- Ends the upward travel of a counterweighted glass window.
- Datum: the top edge of the fully raised glass, at mid-width, and the outer face of the steel cover behind it. All heights run along the window's slope.
- The glass is 6 mm thick; its middle is 10.5 mm in front of the cover.
- Two rubber buffers, 12 mm across and 10 mm high, are carried by this part and meet the glass edge.
- Two M5 screw points go through the cover into the cabinet's roof, 67 mm above the datum and 64 mm to each side. The cover ends 77 mm above the datum.
- Worst case: the window is thrown open at 0.5 m/s. Glass and counterweights, about 31 kg, then carry 3.8 J. The glass edge covers only 69 mm² of each buffer's face. Counting the rubber above it alone, the buffers then give about 7.6 mm of their 10 (estimated, for rubber with a modulus of 3 MPa). Squeezed to 0.237 of its height, such rubber presses back with 3 / 3 x (1 / 0.237² - 0.237) = 17.6 MPa. On two buffers, the peak force is 2 x 69 x 17.6 = 2.4 kN.
- Comes off with the cover for filter changes. Indoor air, wiped with ethanol.
- 2,000 a year.

The glass must land on rubber, and the blow must go into the roof by the shortest way. I use a plain angle in 304, 168 mm wide, with one bend.

Its upright lies flat on the cover and ends level with the cover's top edge. The ledge below reaches 18.5 mm out, just past the buffers, which are bonded under it over the middle of the glass. Each buffer sits directly below a screw, so the force does not have to travel sideways.

The thickness comes from the blow. Half the peak, 1,210 N, acts 9 mm from the middle of the upright and bends it with 10.9 N·m. I count only 40 mm of width around each screw, less its 6 mm hole. At 3 mm thick that gives 10,890 / (34 x 3² / 6) = about 214 MPa, 4% over the 205 MPa yield. Sheet of 1.5 mm would see more than four times as much and stay bent.

So the part as drawn, in 3 mm, is too weak for the worst case and can stay slightly bent. The sheet must be 4 mm thick. The force then acts 8.5 mm from the middle of the upright, which sees 1,210 x 8.5 / (34 x 4² / 6) = about 113 MPa.

How far the buffers really give is to be tested, since the peak force depends on it. By this count an upright of 3 mm stays bent above a peak of 2.3 kN, and one of 4 mm above 4.4 kN.

The model, in CadQuery:

```python
"""Sash stop, drawn where it sits in the cabinet, leaning 10 degrees with the window.

x = 0 is the cabinet's back, z = 0 its foot, and the operator sits toward -x.
The brief's datum lies at x = -503.0, y = 0, z = 1375.4.
"""

from math import cos, radians, sin, tan
import cadquery as cq

T = 1.5
PLATE = 3
LEAN, TOE = 10, -742  # the slope's lean in degrees, and the x at which its plane meets z = 0
PANE_H = 768
PANE_N = 14
SHUT_S = 68
TRAVEL = 560
BUMPER_H = 10
COVER_S = (839, 1473)
COVER_N = 2
STOP_U = 64
FRONT = cq.Plane(origin=(TOE, 0, 0), xDir=(0, -1, 0), normal=(-1, 0, tan(radians(LEAN))))
SECTION = cq.Plane(origin=(TOE, 0, 0), xDir=(sin(radians(LEAN)), 0, cos(radians(LEAN))), normal=(0, -1, 0))

STOP_S = SHUT_S + TRAVEL + PANE_H + BUMPER_H

face = COVER_N + T
stop = (
    cq.Workplane(SECTION)
    .moveTo(STOP_S, PANE_N + 8)
    .lineTo(STOP_S, face + 2 * PLATE)
    .tangentArcPoint((2 * PLATE, -2 * PLATE))
    .lineTo(COVER_S[1], face)
    .lineTo(COVER_S[1], face + PLATE)
    .lineTo(STOP_S + 2 * PLATE, face + PLATE)
    .tangentArcPoint((-PLATE, PLATE))
    .lineTo(STOP_S + PLATE, PANE_N + 8)
    .close()
    .extrude(STOP_U + 20, both=True)
)
holes = (
    cq.Workplane(FRONT)
    .pushPoints([(k * STOP_U, COVER_S[1] - 10) for k in (1, -1)])
    .circle(6 / 2)
    .extrude(8)
)

result = stop.cut(holes)
```
